- This part brings a joint's output angle back through the motor to an encoder at the rear, and gives the arm's cables a smooth passage.
- Datum: the reducer's output face. The output has a 29 mm bore and four M3 threads, 6 mm deep, on a 35 mm circle.
- A cable anchor sits in front and uses two opposite threads. The tube must stay fixed before the anchor is fitted.
- The motor shaft, 20 mm bore, surrounds the part from 17.5 to 123.5 mm behind the datum and spins at up to 2,400 rpm. They must not touch.
- The encoder's code ring, 19 mm bore, lies 126 to 139.5 mm behind the datum and runs in its own bearing. One M2.5 set screw, tightened with 0.1 N m and threadlocker, holds it to the tube's wall.
- A 10 mm cable liner passes through.
- Motion: ±175° at 120°/s, with only bearing drag as torque.
- 200 a year.

The tube carries almost no torque, so clearance and straightness decide its shape. It is turned in one piece from 6061-T6, with flange, spigot and journal on one axis. A separate flange would add a joint that could tilt the far end.

- Outside it is 18.96 mm, which leaves 0.52 mm all round inside the spinning shaft and fits the code ring.
- The 16 mm bore leaves 3 mm round the liner and a wall of about 1.5 mm.
- It is 141.5 mm long and slender, so it is drilled through first, and its outside is then finished with the tailstock's centre in the bore. Drilled last, the thin wall could swell and bend.
- A 28.96 mm spigot, 4 mm long, centres it in the output. The 42 mm flange is 2 mm thick.
- Of the four 3.4 mm holes, two take the tube's own screws. The other two are left for the anchor.
- The bore's front edge has a 0.5 mm chamfer.

The part in CadQuery (millimetres):

```python
"""Centre tube 32.

z = 0 is the reducer's mounting face. The output face, which is the brief's datum, lies at z = 30, and the tube runs back from it toward -z."""

import cadquery as cq

SLIP = 0.04
LEAD_IN = 0.5
RUN_GAP = 0.5
BEARING_LIP = 1
CLIP_ROOM = 2.5
RING_T, RING_HUB, READER_T = 1.5, 3.5, 1.5  # encoder
TUBE_FLANGE_T = 2
TUBE_SPIGOT = 4

# J1
depth, wave_hub, out = 10, 28, 30
stack, heads = 25, 6
race_width = 7
brake_length = 18
outside, bore = 19, 16
ANCHOR_SCREW = (3, 8)
CLEARANCE = {2.5: 2.9, 3: 3.4, 4: 4.5, 5: 5.5, 6: 6.6, 8: 9}

# the levels of the stack, worked out from the reducer backward
recess = -depth - RUN_GAP
front = recess - BEARING_LIP
collar = front - race_width
wall = collar - CLIP_ROOM
stack_top = wall - 1 - heads
stack_end = stack_top - stack
coil_end = stack_end - heads
carrier = coil_end - 1.5
rear_bearing = carrier - race_width
back = rear_bearing - 2.5
brake_end = back - brake_length
tail_end = brake_end - RUN_GAP - RING_HUB - RING_T
reader = tail_end - RUN_GAP
code_face = reader - READER_T - RUN_GAP
tube_bearing = code_face - RING_T - RUN_GAP - race_width
plate = tube_bearing - BEARING_LIP
tube_end = plate - RING_HUB

out_bore = wave_hub + 1
anchor_r = out_bore / 2 + 3
tube_flange = 2 * anchor_r + 7

bore_r, tube_r, spigot_r = bore / 2, (outside - SLIP) / 2, (out_bore - SLIP) / 2
top, spigot_end = out + TUBE_FLANGE_T, out - TUBE_SPIGOT

tube = (
    cq.Workplane("XZ")
    .polyline([
        (bore_r, top - LEAD_IN), (bore_r + LEAD_IN, top),
        (tube_flange / 2, top), (tube_flange / 2, out),
        (spigot_r, out), (spigot_r, spigot_end + 0.3), (spigot_r - 0.3, spigot_end),
        (tube_r, spigot_end), (tube_r, tube_end + 0.3), (tube_r - 0.3, tube_end),
        (bore_r, tube_end),
    ])
    .close()
    .revolve(360, (0, 0), (0, 1))
)

tube = (
    tube.faces(">Z").workplane(origin=(0, 0, 0))
    .polarArray(anchor_r, 0, 360, 4)
    .hole(CLEARANCE[ANCHOR_SCREW[0]])
)

result = tube
```
